Some links of a gripper's fingers hang on one side of a single plate, and this part is the pivot that carries them. The plate is 2 mm thick with a reamed 4.97 mm hole, in which the part must stay fixed. The link lies 1 mm in front of the plate, is also 2 mm thick, and turns on a bronze bush with a bore of 5.03 mm, whose 0.95 mm flange lies in the gap as a thrust washer; a 9 mm washer with an M3 screw keeps it on, but mustn't pinch it. Behind the plate another piece moves past at a distance of 1 mm. The link pulls or pushes across the pivot with up to 140 N. There are twelve in a gripper, 720 a year, in dry indoor air.

Only one plate holds the pivot, so it needs a press fit and something to stop it going too far. A turned stud with a thin head gives both.

- The 4.99 mm shank presses into the 4.97 mm hole and runs with 0.04 mm in the link's bush. One diameter serves both.
- The head is 7.5 mm across and 0.8 mm thick, which leaves 0.2 mm to the piece behind. It seats on the plate and keeps the short fit square.
- Plate, gap and link add up to 5 mm. The shank is 5.1 mm long, so the washer stops on its end. The bush's flange takes 0.95 mm of the gap, so the link keeps 0.15 mm of play.
- An M3 thread runs right through, because a blind one would be too short here.

The load acts 2 mm in front of the plate: 280 N mm on a modulus of 10.6 mm³ is 26 MPa. Stainless 303 is ample, and turns in one chucking.

The model, in OpenSCAD:

```openscad
// Pivot stud.

$fn = 96;

EDGE = 0.3;
PLATE_T = 2;
PLATE_GAP = 1;
PIN_D = 5;
PIN_PLAY = 0.1;
STUD_HEAD_D = 7.5;
STUD_HEAD_T = 0.8;
STUD_LEN = 2 * PLATE_T + PLATE_GAP + PIN_PLAY;
PIN_SIZE = PIN_D - 0.01;
BORE_D = 3;

r = PIN_SIZE / 2;

// Half section (radius, z), revolved about z.
rotate_extrude()
    polygon([
        [BORE_D / 2, -STUD_HEAD_T],
        [STUD_HEAD_D / 2, -STUD_HEAD_T],
        [STUD_HEAD_D / 2, 0],
        [r, 0],
        [r, STUD_LEN - EDGE],
        [r - EDGE, STUD_LEN],
        [BORE_D / 2, STUD_LEN]
    ]);
```
